A transformer hangs from four M20 eyes on its two top rails. Each eye's bolt comes up through the rail's 6 mm web, with its head below. The web needs reinforcing there against 4,450 N of upward pull. That makes 600 reinforcements a year.

The rail is a steel channel, open downward. Measured from the inner face of its end plate and from the rail's middle, the bolt is 28.5 mm along and 11.2 mm to one side. The web's underside is flat for 37.3 mm either side of the middle; beyond that the bends begin.

Room below is short. The bolt's head is 12.5 mm high and 30 mm across flats. Under it, an M20 nut stands 18 mm out from the end plate, on the rail's middle, with its axis 43 mm below the rail's top. The nut may stop at any angle.

Thickness is what the web lacks, so a plate is welded to its underside. With 6 mm added to 6 mm and the two welded to act as one, the section is twice as thick, and the same bending moment gives a quarter of the stress.

More than 6 mm would bring the bolt's head close to the nut below. Web, pad and head come to 6 + 6 + 12.5 = 24.5 mm. The nut's corner can stand 43 - 17.3 = 25.7 mm below the rail's top, so about 1 mm is left.

The pad is S235 flat bar, 60 x 6 mm, sawn to 57 mm. Its width leaves 7.3 mm of flat web on each side for the weld. Its length puts the bolt halfway along when the pad butts against the end plate, which locates it for welding. The 22 mm hole is 11.2 mm off the middle across the bar, and turning the pad round suits either rail. It is painted with the rail.

CAD program (CadQuery, mm):

```python
"""Rail pad. Doubles the rail's web under a lifting bolt's head."""

import cadquery as cq

CLEAR = {3: 3.4, 4: 4.5, 6: 6.6, 10: 11, 12: 14, 16: 17.5, 20: 22}  # clearance holes by thread
FRAME_X = 524
ANGLE_T = 9.5
CLAMP_Y = 140
FLANGE_X = FRAME_X - ANGLE_T
RAIL_W = 101.6
RAIL_END_T = 12
SHIM_T = 1
RAIL_X, RAIL_Y = FLANGE_X - SHIM_T - RAIL_END_T, CLAMP_Y - RAIL_W / 2
EYE_X = 473
EYE_Y = 78
RAIL_PAD_L, RAIL_PAD_W, RAIL_PAD_T = 2 * (RAIL_X - EYE_X), 60, 6

result = (
    cq.Workplane("XY")
    .rect(RAIL_PAD_L, RAIL_PAD_W)
    .moveTo(0, EYE_Y - RAIL_Y)
    .circle(CLEAR[20] / 2)
    .extrude(-RAIL_PAD_T)
)
```
